A belt axis in a dispensing robot is tightened by an M4 hexagon bolt that draws the idler's fork along the belt; this part is the fixed point that the bolt's head pulls against, with up to 250 N. It stands on a flat aluminium floor with two M4 threads, 17 mm apart across the belt and 6 mm deep, and the bolt's axis runs midway between them, 12 mm above the floor. A carriage passes 24 mm above the floor, a spring passes 15 mm to one side of the belt's centre line, and 900 are needed a year.

The pull acts 12 mm above the floor and tries to tip the part toward the idler. I mill a plain block of 6061-T6, 12 mm thick along the belt, and anodise it. Its two screws stand 6 mm from the tipping edge, so they share 250 x 12 / 6 = 500 N, which is little for M4.

The block is 28 mm long across the belt, which leaves 1 mm to the spring. It is 19 mm high: with 4 mm screw heads on top it reaches 23 mm and clears the carriage by 1 mm. The tension bolt passes through a plain 4.5 mm hole between the two screw holes, with 4 mm of metal on each side. A plain hole lets the bolt pull the fork without threading into the block. The upright corners have a 1 mm radius.

The model, in build123d:

```python
"""Anchor."""

from build123d import *

LEFT = (-1, 0, 0)
UP = (0, 0, 1)
BOTH = (-1, 1)
CUT = Mode.SUBTRACT
CLEAR = {3: 3.4, 4: 4.5, 5: 5.5, 6: 6.6}
CBORE = {3: 6.5, 4: 8, 5: 10}
CSINK = {3: 6.72, 4: 8.96}
BELT_W = 12
ANCHOR_T = 12
ANCHOR_H = 19
ANCHOR_SCREWS = 17


def facing(point, normal):
    """A place on a face, with z along its outward normal."""
    return Location(Plane(origin=point, z_dir=normal))


def on(normal, *points):
    return Locations(*[facing(p, normal) for p in points])


def disc(d, z0, z1, mode=Mode.ADD):
    with Locations((0, 0, (z0 + z1) / 2)):
        Cylinder(d / 2, abs(z1 - z0), mode=mode)


def bore(d, depth):
    disc(d, -depth, 0, CUT)


def clearance(m, depth, counterbore=0, countersink=False):
    bore(CLEAR[m], depth)
    if counterbore:
        bore(CBORE[m], counterbore)
    if countersink:
        add(_pin((CSINK[m] / 2, 0), (0, -CSINK[m] / 2)), mode=CUT)


def _pin(*profile):
    return Solid.revolve(Face(Wire.make_polygon([(r, 0, z) for r, z in ((0, 0), *profile)])), 360, Axis.Z)


with BuildPart() as p:
    with BuildSketch():
        RectangleRounded(ANCHOR_T, 28, 1)
    extrude(amount=ANCHOR_H)
    with on(UP, *[(0, s * ANCHOR_SCREWS / 2, ANCHOR_H) for s in BOTH]):
        clearance(4, ANCHOR_H)
    with on(LEFT, (-ANCHOR_T / 2, 0, BELT_W)):
        clearance(4, ANCHOR_T)

result = p.part
```
